- Covers the gap round a robot joint, where a flange turns in front of a housing.
- Datum: the housing's face, z = 0. The flange's face is at z = −4. Both are 118 mm across. The housing has an open 110 mm bore with a 0.5 mm chamfer, so its face is only a rim from 111 to 118 mm diameter.
- Inside the gap stand screw heads with washers, out to 109 mm diameter. They turn with the flange.
- The part turns with them too and slides on the housing at up to 180°/s, without lubricant.
- A rubber ring made to suit will lie round it, press it toward the housing and fill the gap out to 118 mm.
- It goes on after the screws are tightened, with both links in place.
- Splashes and dust, IP54.
- 3,000 a year.

PTFE slides dry on the housing, here at π × 0.118 × 0.5 = 0.19 m/s, and bends enough to be sprung into a gap that is already closed. For that the ring is slit by 0.5 mm; the rubber round it draws the slit shut.

The section is an L. A band with a 109.2 mm bore and a 1.6 mm wall covers the screw washers. It is 3.5 mm wide, which leaves 0.5 mm to the flange, so the ring can't jam between the two faces. At the housing a 0.8 mm lip reaches out to 117.4 mm. The rubber pushes on the back of this lip and keeps it on the housing as it wears. The ring is turned from tube, which wastes less than solid bar.

CAD program (CadQuery, mm):

```python
"""Large PTFE ring. Slit, and sprung in over the connection screws; the flat ring draws the slit shut."""

import cadquery as cq

WASHER = {3: (7, 0.5), 4: (9, 0.8), 8: (16, 1.6)}
r = 59
front = 7
flange_t = 3
m = 4
link_r = 50
RING_WALL = 1.6
RING_LIP = 0.8
RING_SLIT = 0.5
RING_PLAY = 0.5
gap = front - flange_t
ring_bore = 2 * link_r + WASHER[m][0] + 0.2
seal_d = ring_bore + 2 * RING_WALL


def ptfe_ring_section():
    """z = 0 on the housing's face: the lip that slides there, and the band that covers the connection screws."""
    return [
        (ring_bore / 2, 0),
        (ring_bore / 2, RING_PLAY - gap),
        (seal_d / 2 - 0.3, RING_PLAY - gap),
        (seal_d / 2, RING_PLAY - gap + 0.3),
        (seal_d / 2, -RING_LIP),
        (r - 0.3, -RING_LIP),
        (r - 0.3, 0),
    ]


ring = (
    cq.Workplane("XZ")
    .polyline(ptfe_ring_section())
    .close()
    .revolve(360, (0, 0, 0), (0, 1, 0))
)
slit = cq.Workplane("XY").box(r, RING_SLIT, front, centered=(False, True, False)).translate((0, 0, -front))

result = ring.cut(slit)
```
